- Overhung pin on which a rod or spring cylinder of a palletizing robot swings.
- Datum: the faced boss of an iron casting, with a bore of 40 mm, 43 mm deep.
- From behind, an M12 screw can reach in; its washer seats 52 mm behind the boss face.
- The pin carries a bearing of 40 mm bore and 28 mm width, whose inner ring lies from 9 to 37 mm out. A 5 mm seal disc and a self-locking nut M35 × 1.5, 11 mm high, follow.
- Both ends of a rod must slide on by hand at once.
- Greatest load 13 kN across the pin, at the bearing's middle. It swings slowly, and the load changes with every cycle.
- 2,400 a year.

A pin held at one end only must not work loose, so it has two holds. Its 40 mm shank is pressed in with 0.05 mm of interference, and an M12 thread in its end lets a screw from behind pull the 52 mm collar hard onto the boss.

The collar is 9 mm thick, which puts the bearing's ring where it belongs. The journal is 0.02 mm under size, so that both eyes of a rod go on by hand. Behind the M35 thread a groove gives the threading tool its run-out.

At the boss face 13 kN on a lever of 23 mm makes 300 N m, or 48 MPa in a 40 mm section. That is modest for tempered 42CrMo4 and leaves room for millions of cycles. The pin is turned from bar, and shank and journal are ground.

CAD program (CadQuery, mm):

```python
"""Pivot pin."""

import cadquery as cq

PITCH = {3: 0.5, 4: 0.7, 5: 0.8, 6: 1, 8: 1.25, 10: 1.5, 12: 1.75, 16: 2, 20: 2.5, 24: 3}

PRESS = 0.025
END_BORE = 40
PIN_SHANK = 40
PIN_FIT = END_BORE / 2 + PRESS
PIN_JOURNAL = END_BORE / 2 - 0.01
PIN_RELIEF = (16.3, 36.5, 40)
PIVOT_PIN = [(0, -PIN_SHANK), (PIN_FIT - 1, -PIN_SHANK), (PIN_FIT, 3 - PIN_SHANK), (PIN_FIT, 0), (26, 0), (26, 9), (PIN_JOURNAL, 9), (PIN_JOURNAL, 35), (19, 36.5),
             (17.5, 36.5), (17.5, 54.5), (16, 56), (0, 56)]
PIN_HOLE = (12, 24)


def spin(profile):
    return cq.Workplane("XZ").polyline(profile).close().revolve(360, (0, 0, 0), (0, 1, 0))


def core_size(m, pitch):
    return round(m - pitch + 0.01, 1)


def tapped(z, m, depth):
    """A tapped hole going up from z, with its core drilled deeper than the thread."""
    r, tip, pitch = m / 2, 0.3, PITCH[m]
    core, floor = core_size(m, pitch), depth + 3 * pitch
    return spin([(0, z - 0.5), (r, z - 0.5), (r, z + depth), (core / 2, z + depth), (core / 2, z + floor), (0, z + floor + tip * core)])


r, z0, z1 = PIN_RELIEF
relief = cq.Workplane("XY", origin=(0, 0, z0)).circle(r + 4).circle(r).extrude(z1 - z0)

result = spin(PIVOT_PIN).cut(relief).cut(tapped(-PIN_SHANK, *PIN_HOLE))
```
